A cleaning robot's chassis is a flat aluminium plate, 4 mm thick, whose underside is 103 mm above the floor. Its bought swivel castors are only 66 mm high. A piece is needed to fill the gap at each castor.

Requirements:
- Castor: M10 stem, with a flat shoulder 24 mm in diameter at 66 mm.
- Chassis: 10.5 mm hole. The stem passes through and is clamped by a nut on a 30 mm washer above.
- Load: 220 N upward, and a knock of 220 N sideways at floor level, from any direction.
- The plate must not be dented or bent locally by such a knock.
- Nuts under the plate leave 28 mm free around the stem's axis.
- Wet floors with detergent; 8,000 pieces a year.

The height is settled: 103 - 66 = 37 mm. What remains is how the knock enters a thin plate. 220 N at 103 mm below it is 22.7 N m. A plain 24 mm tube would react that at 12 mm from the stem, with 1,890 N on its edge. A 50 mm foot reacts it at 25 mm, with 910 N, and stays inside the free 28 mm.

So the piece is 24 mm across at the castor, matching its shoulder, and straight for 14 mm. It then widens as a cone to the foot, whose rim is 4 mm thick. The cone carries the load outward without a thin flange that could bend.

It is turned from 6061-T6 bar, then the foot is faced and the 10.5 mm bore drilled. Aluminium needs no coating here and weighs about a third of steel. A 0.5 mm chamfer breaks the small end's edge.

The model, in FreeCAD:

```python
"""Castor spacer."""

import FreeCAD as App
import Part
from FreeCAD import Vector

CLEAR = {3: 3.4, 4: 4.5, 5: 5.5, 6: 6.6, 10: 10.5, 2.9: 3.2, 3.9: 4.3}  # clearance holes
CHASSIS_Z = 103
CASTOR_H = 66
CASTOR_FOOT = 50


def turned(*points):
    """A profile of (diameter, z) revolved about z."""
    corners = [Vector(d / 2, 0, z) for d, z in points]
    section = Part.Face(Part.makePolygon(corners + corners[:1]))
    return section.revolve(Vector(0, 0, 0), Vector(0, 0, 1), 360)


SPACER_H = CHASSIS_Z - CASTOR_H
CASTOR_SPACER = [(CLEAR[10], 0), (23, 0), (24, 0.5), (24, 14), (CASTOR_FOOT, SPACER_H - 4), (CASTOR_FOOT, SPACER_H), (CLEAR[10], SPACER_H)]


def make_castor_spacer():
    """Its wide foot spreads a knock on the castor over the chassis. z runs up from the castor's shoulder, 66 above the floor."""
    return turned(*CASTOR_SPACER)


result = make_castor_spacer()
Part.show(result)
```
